A roller presses on the back of each drive belt in our robot, and this piece is the pin that the roller sits on. There are four belts, hence 20 pins a year.

Take the outer face of the tensioning plate as zero. The plate is 2 mm thick with a 4.5 mm hole, and an M4 x 10 button-head screw comes through it from behind. The roller is a bought track roller: bore 8 mm, 15 mm wide over its inner ring, 24 mm outside. Its outer ring must not touch the plate. A cover lies 18 mm from the plate, and nothing may touch that either.

The belt pushes the roller sideways with up to 262 N at its middle. The pin does not turn. The bay is closed, but damp can get in during service. The roller must be replaceable.

It is a small round piece with one thread, so it is turned from bar. Stainless 303 cuts freely and does not rust in a damp bay.

The 8 mm pin is held to h7 for the roller's bore. A 14 mm collar, 0.5 thick, spaces the roller off the plate. Its rim is too thin to brace the pin, so only the 8 mm under the pin itself counts as the joint's foot. The belt's push tips the pin with 262 x 8 = 2.1 N m; across the pin's 4 mm radius that adds about 520 N to the screw, which an M4 holds easily.

The M4 thread enters from the collar's side and weakens the pin there. With a 4 mm hole in 8 mm, the bending is 262 x 7.5 / 47 = 42 MPa, low for this steel.

A circlip groove starts 15.5 mm up, right at the roller's end, so the roller comes off with pliers. The pin ends at 17.3 mm, 0.7 short of the cover.

CAD program (CadQuery, mm):

```python
"""Idler stud."""

import cadquery as cq

PITCH = {2.5: 0.45, 3: 0.5, 4: 0.7}
CORE = {2.5: 2.05, 3: 2.5, 4: 3.3}
BELT_W = 15
IDLER_PIN = 8
STUD_COLLAR_D = 14
STUD_COLLAR_T = 0.5
STUD_L = 17.3
STUD_THREAD = 9.1


def tapped(place, d, depth):
    """Cuts a blind thread, drilled 1.6 pitches deeper than it is tapped."""
    return place.cboreHole(CORE[d], d, depth, depth + 1.6 * PITCH[d])


CLIP_GROOVE = {8: (7.6, 0.9), 12: (11.5, 1.1), 28: (29.4, 1.3), 32: (33.7, 1.3)}  # DIN 471 and DIN 472: diameter and width


def clip_groove(d, z):
    """The ring of a circlip's groove that begins at z."""
    floor, width = CLIP_GROOVE[d]
    mouth = 2 * d - floor
    return cq.Workplane("XY", origin=(0, 0, z)).circle(mouth / 2).circle(floor / 2).extrude(width)


stud = (
    cq.Workplane("XY")
    .circle(STUD_COLLAR_D / 2)
    .extrude(STUD_COLLAR_T)
    .faces(">Z")
    .workplane()
    .circle(IDLER_PIN / 2)
    .extrude(STUD_L - STUD_COLLAR_T)
    .faces(">Z")
    .chamfer(0.3)
    .cut(clip_groove(IDLER_PIN, STUD_COLLAR_T + BELT_W))
)
stud = tapped(stud.faces("<Z").workplane(), 4, STUD_THREAD)

result = stud
```
